- Mounts a servo motor on a reducer and sets the motor shaft's position, and with it the first gear mesh.
- Datum: main axis and the cover's rear face; distances run toward the motor.
- Cover: recess 31 mm, 2.5 deep, neck 48 across, four M4 threads on a 39 circle at 45 degrees.
- Motor: face at 16.5, 60 mm square, pilot 50 h7 x 3, four M5 screws on a 70 circle at 45 degrees.
- A clamp turns inside, at 4 to 13, sweeping 45 mm. It sits on the reducer's input hub, which comes through the cover and is 20.5 mm across at most within the plate. Its two screws lie 13 mm either side of the axis, at 8.5, heads facing opposite ways. A fitter must reach both with a 4 mm key while the motor is on.
- A 2 mm pin at 8.5 is driven in radially from one side.
- Reaction torque: 37 N m in a stop.
- 0.15 kg at most; 1,500 a year.

The plate is a centring piece first. The spigot therefore has only 0.01 mm of play in the cover. Motor pilot and spigot lie on opposite sides, so they take two chuckings: pilot and motor face are turned first, then the plate is held on an expanding mandrel in that pilot, against that face, for the spigot and the cover's joint face. The mandrel's runout shifts the motor too, and is kept within 0.01 mm.

That makes it a lathe part, from 6061-T6 round bar. In steel it would weigh about 0.22 kg. Four milled flats give the 60 mm square, and the turned 80 mm diameter stays at the corners, leaving 2.5 mm outside the motor threads.

The pilot bore is simply carried on to 13 mm deep, which makes the pocket for the clamp. Its floor is 3.5 mm thick, and the M4 screws are countersunk there, because the clamp turns only 0.5 mm away.

Two 8 mm holes enter from opposite sides, 13 mm off the axis, so both clamp screws can be reached at one position of the shaft. A 4.5 mm hole lets the pin and its punch through. These holes leave the pocket open to spray.

CAD program (FreeCAD, mm):

```python
"""Motor plate.

The main axis is z, with z = 0 on the cover's rear face. The motor is toward -z, so the brief's distances are negative here.
"""

import math
import FreeCAD as App
import Part
from FreeCAD import Vector

EDGE = 0.3  # broken edge
LEAD_IN = 0.5  # chamfer of a bore or shaft end that takes another piece
DRILL_POINT = 140
PITCH = {3: 0.5, 4: 0.7, 5: 0.8, 8: 1.25}  # ISO metric coarse
CLEARANCE = {3: 3.4, 4: 4.5, 5: 5.5}  # ISO 273, medium
SUNK_HEAD = 2.24  # ISO 10642 head, in screw diameters
TAP_ROOM = 2  # pitches drilled beyond the tap's tip
MOUTH = 0.2  # chamfer at the mouth of a hole
SUN_W = 16.5
RING_W = 18.5
HOUSING_L = 38
RING_FROM = 14.5
BOSS_L = 3
MESH_MID = BOSS_L + RING_FROM + RING_W / 2
COVER_L = 29.5
THROAT_D = 26
PLATE_SPIGOT_D = 31
PLATE_SPIGOT_L = 2.2
SPIGOT_PLAY = 0.01  # so little, because the motor's place is the sun's
PLATE_SCREW = 4
PLATE_SCREW_CIRCLE = 39
PLATE_W, PLATE_T, PLATE_CORNER_D = 60, 15, 80
PLATE_BOSS_D, PLATE_BOSS_L = 53, 1.5
PLATE_L = PLATE_BOSS_L + PLATE_T
MOTOR_PILOT_D, MOTOR_POCKET_DEPTH = 50, 13
MOTOR_CIRCLE, MOTOR_THREAD, MOTOR_THREAD_L = 70, 5, 10
CORNER_ANGLES = [45 + 90 * k for k in range(4)]
ACCESS_THREAD, ACCESS_MOUTH, ACCESS_Z = 8, 0.4, -(PLATE_BOSS_L + PLATE_T / 2)
PUNCH_HOLE_D = CLEARANCE[PLATE_SCREW]  # way for the collar pin and its punch
HUB_L = 48.5
COLLAR_W = 9
CLAMP_OFFSET = 13  # from the axis to the clamp screws and their access holes
HOUSING_AT = -BOSS_L
COVER_AT = HOUSING_AT - HOUSING_L
PLATE_AT = COVER_AT - COVER_L
SUN_AT = -MESH_MID - SUN_W / 2
HUB_AT = SUN_AT
COLLAR_AT = HUB_AT - HUB_L + COLLAR_W / 2
PUNCH_HOLE_Z = COLLAR_AT - PLATE_AT
PLATE_OUTSIDE = [
    (PLATE_SPIGOT_D - SPIGOT_PLAY, PLATE_SPIGOT_L, LEAD_IN), (PLATE_SPIGOT_D - SPIGOT_PLAY, 0), (PLATE_BOSS_D, 0, LEAD_IN),
    (PLATE_BOSS_D, -PLATE_BOSS_L), (PLATE_CORNER_D, -PLATE_BOSS_L, EDGE), (PLATE_CORNER_D, -PLATE_L, EDGE)]
PLATE_INSIDE = [
    (THROAT_D, PLATE_SPIGOT_L), (THROAT_D, MOTOR_POCKET_DEPTH - PLATE_L, EDGE),
    (MOTOR_PILOT_D, MOTOR_POCKET_DEPTH - PLATE_L), (MOTOR_PILOT_D, -PLATE_L, LEAD_IN)]


def turned(corners):
    """A turned piece from its closed half section of (diameter, z) or (diameter, z, chamfer)."""
    places = [Vector(corner[0] / 2, 0, corner[1]) for corner in corners]
    points = []
    for k, corner in enumerate(corners):
        if len(corner) == 3:
            for neighbour in (places[k - 1], places[(k + 1) % len(places)]):
                points.append(places[k] + (neighbour - places[k]).normalize() * corner[2])
        else:
            points.append(places[k])
    section = Part.Face(Part.makePolygon(points + points[:1]))
    return section.revolve(Vector(0, 0, 0), Vector(0, 0, 1), 360)


def point_length(d, angle=DRILL_POINT):
    return d / 2 / math.tan(math.radians(angle / 2))


def tap_drill(thread):
    return thread - PITCH[thread]


def drill_depth(thread, length):
    return length + TAP_ROOM * PITCH[thread]


def tapped_hole(thread, length):
    """What a tapped hole takes away, from its mouth at the origin up along z."""
    core, depth = tap_drill(thread), drill_depth(thread, length)
    return turned([
        (0, 0), (thread + 2 * MOUTH, 0), (thread, MOUTH), (thread, length), (core, length), (core, depth),
        (0, depth + point_length(core))])


def sunk_hole(at, direction, radius, mouth_radius, depth):
    """What a hole with a 90 degree countersink takes away, from its mouth along the direction."""
    hole = Part.makeCylinder(radius, depth, at, direction)
    return hole.fuse(Part.makeCone(mouth_radius, radius, mouth_radius - radius, at, direction))


def on_circle(d, angle, z):
    return Vector(d / 2 * math.cos(math.radians(angle)), d / 2 * math.sin(math.radians(angle)), z)


plate = turned(PLATE_OUTSIDE + PLATE_INSIDE[::-1])

# Four flats make the square; the turned diameter stays at the corners
flat_points = [
    Vector(-PLATE_CORNER_D / 2, PLATE_W / 2 + y, -PLATE_BOSS_L + z)
    for y, z in [(-EDGE, 0), (0, -EDGE), (0, EDGE - PLATE_T), (-EDGE, -PLATE_T), (PLATE_T, -PLATE_T), (PLATE_T, 0)]]
flat = Part.Face(Part.makePolygon(flat_points + flat_points[:1])).extrude(Vector(PLATE_CORNER_D, 0, 0))
for k in range(4):
    plate = plate.cut(flat.rotated(Vector(0, 0, 0), Vector(0, 0, 1), 90 * k))

holes = []
for angle in CORNER_ANGLES:
    holes.append(tapped_hole(MOTOR_THREAD, MOTOR_THREAD_L).translated(on_circle(MOTOR_CIRCLE, angle, -PLATE_L)))
    holes.append(sunk_hole(
        on_circle(PLATE_SCREW_CIRCLE, angle, MOTOR_POCKET_DEPTH - PLATE_L), Vector(0, 0, 1),
        CLEARANCE[PLATE_SCREW] / 2, SUNK_HEAD * PLATE_SCREW / 2, PLATE_L - MOTOR_POCKET_DEPTH))
# Ways for the key, so that both clamp screws are tightened without turning the motor
for side in (-1, 1):
    holes.append(sunk_hole(
        Vector(side * PLATE_W / 2, side * CLAMP_OFFSET, ACCESS_Z), Vector(-side, 0, 0),
        ACCESS_THREAD / 2, ACCESS_THREAD / 2 + ACCESS_MOUTH, PLATE_W / 2))
holes.append(sunk_hole(
    Vector(PLATE_W / 2, 0, PUNCH_HOLE_Z), Vector(-1, 0, 0),
    PUNCH_HOLE_D / 2, PUNCH_HOLE_D / 2 + MOUTH, PLATE_W / 2))
for hole in holes:
    plate = plate.cut(hole)

result = plate
Part.show(result)
```
